This cover keeps coolant mist off a motor's encoder and must lift away in service while the sensor's cable stays connected. Measured from the bracket's face, the turning parts reach 33.6 mm at the axis, the sensor stands 48 mm out from the axis and 19.5 mm high, and a fan begins at 51 mm; a 2 mm gasket, 114 to 150 mm in diameter, must be squeezed to 1.6 mm, with 9 mm holes round two M4 threads on a 134 mm circle. The 5 mm cable leaves radially at 13 mm height, 105 degrees from the line of the threads, in a slide-in grommet for a 10 mm notch and 2.5 mm wall; 3,000 covers are made a year.

A thin cup with ears, feet and a notch comes complete from a die, and 3,000 a year repay it. I use A380 with 2.5 mm walls, which suit the grommet.

The cup is 122 mm across and 37.5 mm high. Its wall stands fully on the gasket, and the inside clears the sensor's back by about 10 mm. Its roof is 36.6 mm above the bracket inside, 3 mm clear of the turning parts, and the whole ends 12 mm before the fan.

Two ears carry feet 8 mm in diameter and 1.6 mm high. They pass through the gasket's holes and stop on the bracket, so the screws can't crush the rubber.

The cable's notch is open to the rim and flares from 10 to 12 mm. The cover therefore lifts straight off the grommet and leaves the cable in place. The walls taper for release from the die.

CAD program (CadQuery, mm):

```python
"""Encoder cover. z = 0 is its rim, 1.6 mm above the bracket's face; the screws lie on X."""

import cadquery as cq

SENSOR_ANGLE = 105
HOOD_R, HOOD_L, HOOD_WALL, HOOD_PCD, HOOD_EAR, HOOD_FOOT_D = 61, 37.5, 2.5, 134, 3.6, 8
CABLE_NOTCH = 10
CABLE_Z = 13
GASKET_GAP = 1.6
CLEAR = {3: 3.4, 4: 4.5, 5: 5.5, 6: 6.6}
NOTCH_Z = CABLE_Z - GASKET_GAP


def turned(r, top_r, height, radius):
    """A solid about Z that narrows from r to top_r, with its top edge rounded."""
    return (
        cq.Workplane("XZ")
        .polyline([(0, 0), (r, 0), (top_r, height), (0, height)])
        .close()
        .revolve(360, (0, 0), (0, 1))
        .edges(">Z")
        .fillet(radius)
    )


def hood_outside():
    screws = [(HOOD_PCD / 2, 0), (-HOOD_PCD / 2, 0)]
    ears = cq.Workplane("XY").slot2D(HOOD_PCD + 12, 12).extrude(HOOD_EAR, taper=3)
    foot = cq.Solid.makeCone(
        HOOD_FOOT_D / 2, HOOD_FOOT_D / 2 - 0.2, GASKET_GAP, dir=cq.Vector(0, 0, -1)
    )
    feet = cq.Workplane("XY").pushPoints(screws).eachpoint(lambda loc: foot.moved(loc))
    return (
        ears.union(turned(HOOD_R, HOOD_R - 1, HOOD_L, 4))
        .union(feet)
        .copyWorkplane(cq.Workplane("XY", origin=(0, 0, HOOD_EAR)))
        .pushPoints(screws)
        .hole(CLEAR[4])
    )


def cable_notch():
    """Open to the rim, so that the cover lifts off and leaves the cable."""
    r = CABLE_NOTCH / 2
    return (
        cq.Workplane("YZ")
        .workplane(offset=HOOD_R - 1.6)  # in the wall's middle, on the rim
        .moveTo(-r, NOTCH_Z)
        .lineTo(-r - 1, 0)
        .lineTo(r + 1, 0)
        .lineTo(r, NOTCH_Z)
        .threePointArc((0, NOTCH_Z + r), (-r, NOTCH_Z))
        .close()
        .extrude(6, both=True)
        .rotate((0, 0, 0), (0, 0, 1), SENSOR_ANGLE)
    )


def hood_room():
    r, top = HOOD_R - HOOD_WALL, HOOD_L - HOOD_WALL
    return turned(r, r - 1.2, top, 2).union(cable_notch())


result = hood_outside().cut(hood_room())
```
